Water must not reach the live end of an outdoor cable connector, either along the jacket or round the inner parts. One seal is to close both paths, to IP65, at -40 to +85 °C.

Datum: the face it seats on, x = 0, positive toward the cable; mm. From there a plastic spigot, 9.8 outside, runs to x 2.5, where its bore is 8.4. Round it is the housing's bore, 12.4, which ends at x 4.0 with a chamfer opening to 13.0. The seal goes in from that end. A collet then covers it: a ring from x 4.0 with a bore of 11.0, then eight fingers, 10.8 inside, up to a wall with an 8.6 hole at x 16. Tightening the connector bends the fingers inward.

Any cable from 5.5 to 7.5 must push through by hand before that, and be sealed after it. We need 1,000,000 a year.

Two sealing zones in one sleeve answer this. At the front, a bead 13.0 across sits over the spigot. Between spigot and housing it has 1.32 mm of room for its 1.62, a squeeze of 19%, and the chamfer leads it in.

Further back the sleeve lies inside the collet's fingers, 10.9 to 10.7 outside. Its bore tapers from 8.0 to 7.2, so a 7.5 cable stretches it by only 4% and still goes in by hand. The wall there is 1.5 to 1.7 mm, and the fingers press it down on thinner jackets. At the far end the bore opens again to 8.6, to match the hole behind it. A small shoulder at x 4.0 sits under the collet's ring, which keeps the seal from backing out.

Silicone stays soft at -40 °C. It is rubber moulded, with parting line and gate at the front skirt, away from the sealing faces. The bead is soft enough to strip from the mould.

CAD program (OpenSCAD, mm):

```openscad
// Cable seal. It lies along X, and the face it seats on, x = 0 in the brief, is at x = 27 here.

$fn = 96;

PLAY = 0.1;
BARREL_END = 31;
CHAMBER_R = 5.95;
EXIT_R = 3.9;
GUIDE_END = 27;
SPIGOT_R = 4.9;
SPIGOT_END = 29.5;
SEAL_BORE_R = 3.6;  // the tapered bore stretches 4% over the thickest cable
SEAL_R = 5.4;
SEAL_END = 42.9;
SKIRT_R = 5.6;
BEAD_R = 6.5;
TOOTH_R = 4.3;  // the bore's far end, as wide as the hole behind it

// Profile points are [radius, position along the axis]
rotate([0, 90, 0])
    rotate_extrude()
        polygon([
            [SPIGOT_R, GUIDE_END],
            [SKIRT_R, GUIDE_END],
            [SKIRT_R, GUIDE_END + 0.3],
            [BEAD_R, GUIDE_END + 1.1],
            [BEAD_R, GUIDE_END + 1.9],
            [SKIRT_R, GUIDE_END + 2.1],
            [SKIRT_R, SPIGOT_END],
            [CHAMBER_R + PLAY, BARREL_END],
            [SEAL_R + 0.05, BARREL_END],
            [SEAL_R - 0.07, SEAL_END],
            [TOOTH_R, SEAL_END],
            [SEAL_BORE_R, SEAL_END - 1],
            [EXIT_R + 0.1, SPIGOT_END],
            [SPIGOT_R - 0.03, SPIGOT_END]
        ]);
```
